The outer half of a folding drone arm joins the fold joint to the motor pod. All positions run outward from the joint's face.

- A socket with a 30.1 mm bore takes the inner end, from a shoulder at 8 mm to its mouth at 48 mm. It is glued, with an M3 bolt straight across, level, at 41 mm.
- The pod's clamp has a 30 mm seat from 252 mm, its upper half closed by a wall at 300 mm.
- A 5 mm pin in the clamp's upper half enters the top of the arm at 267 mm and keeps the pod upright.
- The rotor's axis is at 340 mm; it lifts with up to 106 N.
- Inside lies a loose coil of leads, 26.5 mm across.
- Hired machines get knocked, and hosed down after spraying.
- 1,200 a year, at low cost.

Socket and clamp both want 30 mm outside, and the coil of leads wants at least 26.5 mm inside. A drawn tube of 30 × 1.5 mm gives a 27 mm bore.

The worst bending is at the socket's mouth: 106 N × 292 mm = 31 N m. On a section modulus of 912 mm³ that is 34 MPa, far below the yield of 6061-T6. A 1 mm wall would carry it too, at 48 MPa. I spend the extra half millimetre on the cross bolt's bearing and on dents. Carbon would be lighter but costs more, and the stress doesn't call for it.

The tube is sawn to 290 mm, so it runs from the shoulder to 298 mm and stops short of the clamp's end wall. One jig drills a 3.2 mm hole through both sides for the bolt and a 5.2 mm hole in the top wall only for the pin. Saw and drill leave burrs that can cut the leads and short them in flight, so both ends and all three holes are deburred, inside and out, with a 0.3 mm chamfer. In each hole that leaves 0.9 mm of the 1.5 mm wall to bear on bolt or pin. Then the tube is anodised.

The model, in FreeCAD:

```python
"""Outer tube. It runs outward along z from its inner end, which lies 8 mm from the joint's face; the arm's top is at -x."""

import FreeCAD as App
import Part
from FreeCAD import Vector

ROTOR_R = 700
FOLD_R = 360
TUBE_D, TUBE_WALL = 30, 1.5
SLEEVE_SEAT = 8
CROSS_BOLT_X, BOLT_HOLE = 41, 3.2
TUBE_END = -42
POD_PIN_HOLE = 5.2
WING_X = -73
EDGE_BREAK = 0.3  # a burr would cut the leads


def barrel(d, start, end):
    """A cylinder between two points."""
    way = Vector(*end) - Vector(*start)
    return Part.makeCylinder(d / 2, way.Length, Vector(*start), way)


OUTER_TUBE_LONG = ROTOR_R + TUBE_END - FOLD_R - SLEEVE_SEAT
TUBE_BOLT = CROSS_BOLT_X - SLEEVE_SEAT
TUBE_PIN = OUTER_TUBE_LONG - TUBE_END + WING_X


def plain_tube(d, wall, length, *cross_holes):
    part = Part.makeCylinder(d / 2, length).cut(Part.makeCylinder(d / 2 - wall, length))
    for z in cross_holes:
        part = part.cut(barrel(BOLT_HOLE, (0, -d, z), (0, d, z)))
    return part


tube = plain_tube(TUBE_D, TUBE_WALL, OUTER_TUBE_LONG, TUBE_BOLT)
tube = tube.cut(barrel(POD_PIN_HOLE, (0, 0, TUBE_PIN), (-TUBE_D, 0, TUBE_PIN)))
rims = [e for e in tube.Edges if not isinstance(e.Curve, (Part.Line, Part.LineSegment))]
tube = tube.makeChamfer(EDGE_BREAK, rims)  # ends and holes, inside and out

result = tube
Part.show(result)
```
